A sheet-metal flap turns on a shaft that passes through a duct. Two hubs, one outside each wall of the duct, carry the flap on the shaft. With two flaps in a machine, 100 hubs are needed a year.

Measured along the shaft from the duct's middle:
- The flange of the shaft's bush ends at 141. Nothing else stops the flap endwise, so a hub may touch it, but the two hubs must never press on their flanges at once.
- The flap's cheek, 2 mm stainless steel, lies from 166 to 168, with an 18.2 mm hole.
- Arms sweep past at 171.5, so nothing may stand beyond 168.
- The shaft is 11.96 mm in diameter, with a flat 10 mm long centred at 152, 5 mm from the axis. It is drawn out endwise for service.
- If the flap jams, its drive puts 9 N m on the two hubs together.
- Hot air with traces of inert fluid.

The hub bridges the space between bush and cheek. It starts at 141.8, which leaves 0.8 mm of side play, and ends flush with the cheek at 168. The body is 25 mm in diameter. An 18 mm spigot, 2 mm long, centres it in the cheek's hole for welding, so it is turned from stainless steel 304 like the flap.

Both 12 mm bores of a flap are reamed in line after welding, since the heat would pull them out of line and the shaft would bind. The hub is therefore turned with a bore of 11.7 mm: a bore of 12 mm would leave the reamer nothing to cut.

An M5 set screw, 10.2 mm from the inner end, meets the shaft's flat and comes out with a key when the shaft must be drawn. In a jam each hub takes 4.5 N m. The screw's tip resists with an arm of about 1.8 mm, so 2.5 kN, over 6.5 mm of thread.

The model, in FreeCAD:

```python
"""Flap hub. z runs outward along the shaft from the hub's inner end, which lies 141.8 from the duct's middle."""

import FreeCAD as App
import Part
from FreeCAD import Vector

X = Vector(1, 0, 0)
Z = Vector(0, 0, 1)
EDGE = 0.5  # lead-in on turned pieces
WALL = 2
DUCT_X = 140
FLAP_HALF = 168
FLAP_SHAFT = 12
FLAP_HUB_BORE = FLAP_SHAFT - 0.3  # as turned; both hubs of a flap are reamed to 12 in line after welding
FLAP_HUB_D, FLAP_SPIGOT, FLAP_SCREW_X = 25, 18, 152
FLAP_PLAY = 0.8  # each side; a flap hotter than the duct widens it
FLAP_HUB_X = DUCT_X + 1 + FLAP_PLAY


def half_section(*points):
    """A turned piece's outline, as radius and z."""
    corners = [Vector(r, 0, z) for r, z in points]
    return Part.Face(Part.makePolygon(corners + corners[:1]))


def stepped(steps, bore=0):
    """The outline of a turned piece from steps of (diameter, from z, to z), with a lead-in at each end of outside and bore."""
    outside = [(d / 2, z) for d, *ends in steps for z in ends]
    (r0, z0), (r1, z1) = outside[0], outside[-1]
    outside = [(r0 - EDGE, z0), (r0, z0 + EDGE), *outside[1:-1], (r1, z1 - EDGE), (r1 - EDGE, z1)]
    return outside, [(bore / 2 + EDGE, z1), (bore / 2, z1 - EDGE), (bore / 2, z0 + EDGE), (bore / 2 + EDGE, z0)] if bore else [(0, z1), (0, z0)]


def make_turned(steps, bore=0):
    outside, inside = stepped(steps, bore)
    return half_section(*outside, *inside).revolve(Vector(0, 0, 0), Z, 360)


FLAP_HUB_STEPS = [(FLAP_HUB_D, 0, FLAP_HALF - WALL - FLAP_HUB_X), (FLAP_SPIGOT, FLAP_HALF - WALL - FLAP_HUB_X, FLAP_HALF - FLAP_HUB_X)]

hub = make_turned(FLAP_HUB_STEPS, FLAP_HUB_BORE)
screw_hole = Part.makeCylinder(5 / 2, FLAP_HUB_D / 2 + 1, Vector(0, 0, FLAP_SCREW_X - FLAP_HUB_X), X)
hub = hub.cut(screw_hole)

result = hub
Part.show(result)
```
